This is the visible end of a delivery robot's battery drawer and the place where a mechanic grips it. It sits on the drawer's flat door and closes an opening in the body's rear skirt, 274 mm wide and 44 mm high from the skirt's underside. Taking that underside and the door's outer face as datum, the skirt's outer surface lies 43.4 mm behind the door at 42 mm height and turns under with a 50 mm radius, centred 50 mm up; the part should continue it. M4 threads in the battery case can be reached through the door at 105.5 mm to each side of the centre, 23.5 mm up. A pull of 100 N frees the battery's plug. It lives in spray and salt, and 200 are made a year.

Surface, grip and fixing all meet in a piece only 42 mm high. A hollow shell with an undercut grip would need slides in a mould; sintered PA12 needs no tool, which suits 200 a year. It is painted to match the body.

The outside is cut from the skirt's own surface, 270 mm wide, so it leaves a 2 mm gap at the sides and top. Walls are 3 mm.

An opening of 110 × 22 mm in the curved underside lets four fingers reach up into the hollow and pull on the rear wall. It faces down, so rain runs out by it, and loose powder leaves by it after printing. To each side of it, though, the hollow runs on for 77 mm over a level floor, where spray from the screws' access holes would stand when the robot leans sideways, up to 7 mm deep at 5°. A 5 mm drain hole in the floor's outer corner by the door lets it out on each side. The opening's rear edge, on which the fingers pull, is rounded to 1 mm: cut straight up through the sloping wall, it would be a sharp corner of about 52° and hurt the hand.

Two M4 screws clamp the 3 mm front wall to the door. Their 8.5 mm access holes run through the rear wall and pass the 7 mm heads and the key. At 100 N each screw carries 50 N if the fingers pull level with the screws. At the opening's rear edge, 12 mm up, they pull below them, and the part pries on its top edge, 42 mm up: 50 × (42 − 12) / (42 − 23.5) = 81 N each. Under a head that is 81 N / 22.6 mm² = 3.6 MPa, and sintered PA12 bears over 40 MPa.

The model, in FreeCAD:

```python
"""Hatch. The white end of the battery drawer; the hollow under it is the grip.

The origin is the robot's, on the floor: the skirt's underside lies at z = 198, the door's outer face at y = 370.6, and +y points to the rear.
"""

import FreeCAD as App
import Part
from FreeCAD import Vector
from math import atan, cos, pi, radians, tan

SIDES = (1, -1)  # left, right
DOWN = Vector(0, 0, -1)
ASTERN = Vector(0, 1, 0)
CLEAR = {3: 3.4, 4: 4.5, 5: 5.5, 6: 6.6, 8: 9}  # clearance holes
WALL = 3
REAR_Y = 428
SILL_Z = 198
RIM_Z = 502
LEAN = 3
SILL_R = 50
HATCH_X = 135
HATCH_Z = 240
HATCH_R = 5
STERN_Y = 365
GASKET_SET = 1.6
CASE_Z = 187
END_T = 4
CASE_END = STERN_Y + GASKET_SET
CASE_PORTS = (211, 69)
GRIP = (110, 22, 1)  # the opening in the underside: width, length, radius of its rear edge
DRAIN = (5, 3)  # diameter; from its middle to the hollow's walls

axis_y = REAR_Y + (SILL_Z + SILL_R - RIM_Z) * tan(radians(LEAN)) - SILL_R / cos(radians(LEAN))  # of the skin's curve
axis_z = SILL_Z + SILL_R


def rods(d, places, way, depth):
    """Cylinders that run from each place along `way`: the holes of a pattern."""
    return [Part.makeCylinder(d / 2, depth, p, way) for p in places]


def on_wall(points, y):
    return [Vector(x, y, z) for x, z in points]


def hatch_block(y, inset=0):
    """The hatch's outline, run from y to the curve of the robot's skin."""
    half, bottom, top = HATCH_X - inset, SILL_Z - 20, HATCH_Z - inset
    block = Part.makeBox(2 * half, 60, top - bottom, Vector(-half, y, bottom))
    corners = [e for e in block.Edges
               if abs(e.CenterOfMass.z - top) < 0.01 and abs(abs(e.CenterOfMass.x) - half) < 0.01]
    block = block.makeFillet(HATCH_R - inset, corners)
    skin = Part.makeCylinder(SILL_R - inset, 2 * HATCH_X + 20, Vector(-HATCH_X - 10, axis_y, axis_z), Vector(1, 0, 0))
    return block.common(skin)


def grip_cutter(front):
    """The grip's opening, drawn from the side. Behind its rear edge it runs on under the skin's slope, so that its corner radius rounds the edge."""
    width, length, radius = GRIP
    rear = front + length
    drop = (SILL_R ** 2 - (rear - axis_y) ** 2) ** 0.5
    edge, slope = axis_z - drop, (rear - axis_y) / drop
    x = -width / 2

    corner = Vector(x, rear, edge)
    along = Vector(0, 1, slope).normalize()
    setback = radius / tan((pi / 2 - atan(slope)) / 2)
    centre = Vector(x, rear + radius, edge + setback)
    start = Vector(x, rear, edge + setback)
    middle = centre + (corner - centre).normalize() * radius
    end = corner + along * setback

    lines = Part.makePolygon([
        end,
        Vector(x, rear + 10, edge + 10 * slope),
        Vector(x, rear + 10, SILL_Z - 18),
        Vector(x, front, SILL_Z - 18),
        Vector(x, front, SILL_Z + 18),
        Vector(x, rear, SILL_Z + 18),
        start,
    ])
    arc = Part.Arc(start, middle, end).toShape()
    return Part.Face(Part.Wire(lines.Edges + [arc])).extrude(Vector(width, 0, 0))


HATCH_HOLES = [(s * CASE_PORTS[0] / 2, CASE_Z + CASE_PORTS[1] / 2) for s in SIDES]

face = CASE_END + END_T
part = hatch_block(face)
part = part.cut(hatch_block(face + WALL, WALL))
part = part.cut(grip_cutter(face + WALL))
drains = [Vector(s * (HATCH_X - WALL - DRAIN[1]), face + WALL + DRAIN[1], SILL_Z + 10) for s in SIDES]  # in the floor's outer corners by the door
holes = rods(DRAIN[0], drains, DOWN, 15)
holes += rods(CLEAR[4], on_wall(HATCH_HOLES, face), ASTERN, WALL)
holes += rods(8.5, on_wall(HATCH_HOLES, face + WALL), ASTERN, 60)
for hole in holes:
    part = part.cut(hole)

result = part.removeSplitter()
Part.show(result)
```
